A pipe wrench needs its moving jaw: a toothed hook on a shank that slides to fit pipe up to 60.3 mm and rocks to bite. Take the datum on the shank's axis at the frame's nut seat, with the jaws shut. The nut, 1 in–5 Acme, 20.5 mm bore and 16 mm long, lies from 1.5 to 17.5 mm toward the tail, and must stay wholly on the thread over 59 mm of opening. The shank passes through a guide 25.6 mm across, in a space 13.6 mm high; the frame ends 49 mm toward the head. The fixed jaw's teeth, 3.25 mm apart, run from 22.7 mm out and 54 mm headward to 51.8 out, 51.5 headward. On 26.7 mm pipe, jaws 26 mm open, the teeth bear 19 kN at 37 mm out, 26° off the axis, a few thousand times. Outdoor use, oiled; 8,000 a year.

The load bends a slim threaded shank and wears sharp teeth, so I forge it in 42CrMo4, temper it to 36 HRC and induction harden only the teeth to 55.

The shank is 12 mm thick with the thread on its two narrow edges. At the last root, 41 mm from the teeth, 17 kN along the axis at 37 mm out makes 630 N m and 8.4 kN of side load takes back 340, which leaves 290 N m over 760 mm³. With the tension that is about 460 MPa. The plain neck just under the head bears more: 550 N m over 1,130 mm³, with the tension about 550 MPa, against a yield near 950. The roots have a 0.3 mm radius; the full load still needs a fatigue test.

The shank runs 94.7 mm past the datum, which keeps the nut on full thread to 66 mm of opening. Ten teeth at 3.25 mm lean 35° toward the throat, against the pipe's drag. The head swells to ground pads 22 mm across beside them.

Forging asks for a flat parting and 5° of draft. A recess 1.9 mm deep in each flat carries raised ticks, read at the frame's mouth as pipe size.

The model, in CadQuery:

```python
"""Hook jaw."""

from math import cos, radians, sin, tan
import cadquery as cq

PITCH, THREAD_D, THREAD_ANGLE, ROOT_FLAT = 5.08, 25.4, 29, 1.9
ROOT_D = 19.9
ROOT_R = 0.3
THREAD_START, THREAD_TURNS = -14.3, 22
TEETH, TOOTH_PITCH, TOOTH_LEAN, TOOTH_ROOT_R = 10, 3.25, 35, 0.5
JAW_Z = 11  # half the width of the jaws
FORGE_DRAFT, GRIND = 5, 0.3  # the flats have no close fit, and are only ground bright
SHANK_Z, NECK_HALF, NECK_Y, TURNED_TO, GROUND_TO = 6, 12.4, (-14, -24), -27, -44  # half thickness, and the plain neck
SHANK_END, BLANK_HALF, HOOK_R, CROWN_Y, THROAT_Y, NOSE_X = 94.7, 14, 2.5, -78, -52.6, 53.5
HEAD = [(-NECK_HALF, CROWN_Y, 26), (30, CROWN_Y, 36), (NOSE_X, -63, 6), (NOSE_X, THROAT_Y, 3.6), (NECK_HALF, THROAT_Y, 7)]
SWELL, SWELL_Z, SWELL_R = [(13, -68, 18.5), (12, -59, 5.5)], 10, (8, 4)  # round ends (x, y, radius) at its foot and top
PAD, PAD_FOOT, PAD_DRAFT = [(5, -53.6, 5.5), (5, -65, 5.5), (52, -65, 6.5), (52, -54, 4)], 7, 15
RECESS_HALF, RECESS_Y, RECESS_Z, RECESS_DRAFT, RECESS_R = 5, (-28, 86), 4.1, 20, 1.5
TICKS, TICK_W, TICK_H, TICK_SLANT = (28.5, 19.5), 2, 0.7, -15  # the far end of the size scale, past the rated opening
PIPES, SCALE_ZERO = (26.7, 33.4, 48.3, 60.3), -48.3  # ticks for 3/4 to 2 inch pipe (ASME B36.10), read at the housing's mouth
HOOK_TEETH = (23, -53.7, 0)


def shank_plane(y):
    """Square to the shank's axis."""
    return cq.Plane(origin=(0, y, 0), xDir=(0, 0, 1), normal=(0, 1, 0))


def outline(corners):
    """A face from corners (x, y, radius); a point (x, y) is the middle of an arc."""
    ring, sides = corners + corners[:2], []
    for a, b, c in zip(ring, ring[1:], ring[2:]):
        if len(a) == 3:
            start, middle, end = (cq.Vector(p[0], p[1], 0) for p in (a, b, c))
            sides.append(cq.Edge.makeLine(start, middle) if len(b) == 3 else cq.Edge.makeThreePointArc(start, middle, end))
    face = cq.Face.makeFromWires(cq.Wire.assembleEdges(sides))
    for x, y, r in (c for c in corners if any(c[2:])):
        corner = min(face.Vertices(), key=lambda v: (v.Center() - cq.Vector(x, y, 0)).Length)
        face = face.fillet2D(r, [corner])
    return face


def level_face(part, z):
    return part.faces("|Z").filter(lambda f: abs(f.Center().z - z) < 0.01).first()


def drafted(corners, z0, z1, angle=0):
    """An outline at z0, extruded to z1; its walls lean in by the angle."""
    prism = cq.Solid.extrudeLinear(outline(corners), cq.Vector(0, 0, z1 - z0), angle)
    return cq.Workplane(obj=prism).translate((0, 0, z0))


def tooth_roots():
    """Roots of a row of teeth whose first tip is the origin."""
    a = radians(TOOTH_LEAN)
    flank = TOOTH_PITCH * sin(a)
    return [(k * TOOTH_PITCH - flank * sin(a), -flank * cos(a)) for k in range(TEETH + 1)]


def tooth_gaps():
    """What is cut away above that row."""
    a, roots, row = radians(TOOTH_LEAN), tooth_roots(), []
    back, up = (-6 * cos(a), 6 * sin(a)), (12 * sin(a), 12 * cos(a))
    for k, (x, y) in enumerate(roots):
        row += [(x, y, TOOTH_ROOT_R), (k * TOOTH_PITCH, 0, 0)]
    (x0, y0), (x1, y1) = roots[0], roots[-1]
    return row[:-1] + [
        (x1 + up[0], y1 + up[1], 0),
        (x0 + back[0] + up[0], y0 + back[1] + up[1], 0),
        (x0 + back[0], y0 + back[1], 0),
    ]


def thread_turn(root_d, open_d, r):
    """One turn of the Acme groove about Z, from its root out to the open side."""
    half = ROOT_FLAT / 2 + abs(open_d - root_d) / 2 * tan(radians(THREAD_ANGLE / 2))
    section = outline([(root_d / 2, -ROOT_FLAT / 2, r), (open_d / 2, -half, 0), (open_d / 2, half, 0), (root_d / 2, ROOT_FLAT / 2, r)])
    section = section.moved(cq.Location(cq.Plane.named("XZ")))
    return cq.Solid.sweep(section, cq.Wire.makeHelix(PITCH, PITCH, root_d / 2), True, True)


def hook_forging():
    """The hook as forged, with stock on its thread, teeth, flats and pads."""
    flat, (wide_y, neck_y), (y0, y1) = SHANK_Z + GRIND, NECK_Y, RECESS_Y
    edge = [(NECK_HALF, neck_y, 20), (BLANK_HALF, wide_y, 20), (BLANK_HALF, SHANK_END - BLANK_HALF, 0)]
    shank = [*edge, (0, SHANK_END), *[(-x, y, radius) for x, y, radius in edge[::-1]]]

    (foot_x, foot_y, foot_r), (top_x, top_y, top_r) = SWELL
    hook = (
        cq.Workplane(origin=(foot_x + 40, foot_y, flat))
        .slot2D(80 + 2 * foot_r, 2 * foot_r)
        .transformed(offset=(top_x - foot_x, top_y - foot_y, SWELL_Z - flat))
        .slot2D(80 + 2 * top_r, 2 * top_r)
        .loft()
        .union(cq.Workplane().box(260, 260, 2 * flat))
    )
    around = level_face(hook, flat)
    hook = around.newObject(around.val().innerWires()).edges().fillet(SWELL_R[0])
    hook = level_face(hook, SWELL_Z).edges().fillet(SWELL_R[1])

    hook = hook.intersect(drafted(HEAD + shank, 0, 14, FORGE_DRAFT))
    walls = hook.faces().filter(lambda f: abs(f.normalAt().z - sin(radians(FORGE_DRAFT))) < 0.01)
    hook = walls.edges().filter(lambda e: e.BoundingBox().zmin > 1).fillet(HOOK_R)
    hook = hook.union(drafted(PAD, PAD_FOOT, JAW_Z + GRIND, PAD_DRAFT))

    recess = (
        cq.Workplane(origin=(0, (y0 + y1) / 2, RECESS_Z))
        .slot2D(y1 - y0, 2 * RECESS_HALF, 90)
        .extrude(8 - RECESS_Z, taper=-RECESS_DRAFT)
    )
    hook = hook.cut(recess)
    hook = level_face(hook, RECESS_Z).edges().fillet(RECESS_R)

    tick = (
        cq.Workplane()
        .rect(2 * (RECESS_HALF + 2), TICK_W)
        .extrude(TICK_H, taper=35)
        .rotate((0, 0, 0), (0, 0, 1), TICK_SLANT)
    )
    for y in (*TICKS, *(SCALE_ZERO + d for d in PIPES)):
        hook = hook.union(tick.translate((0, y, RECESS_Z)))
    return hook.mirror("XY", union=True)


groove = thread_turn(ROOT_D, THREAD_D + 1, ROOT_R)
hook = hook_forging()

# edges turned for the thread
hook = hook.cut(
    cq.Workplane(shank_plane(TURNED_TO))
    .circle(THREAD_D)
    .circle(THREAD_D / 2)
    .extrude(SHANK_END - TURNED_TO)
)
hook = hook.cut(drafted(tooth_gaps(), -JAW_Z - 1, JAW_Z + 1).translate(HOOK_TEETH))

# flats and pads ground
flats = cq.Workplane(origin=(0, GROUND_TO, SHANK_Z)).box(40, SHANK_END - GROUND_TO, 1, centered=(True, False, False))
for ground in (flats, drafted(PAD, JAW_Z, JAW_Z + 1)):
    hook = hook.cut(ground).cut(ground.mirror("XY"))

for k in range(THREAD_TURNS):
    hook = hook.cut(cq.Workplane(obj=groove.moved(cq.Location(shank_plane(THREAD_START + k * PITCH)))))

result = hook
```
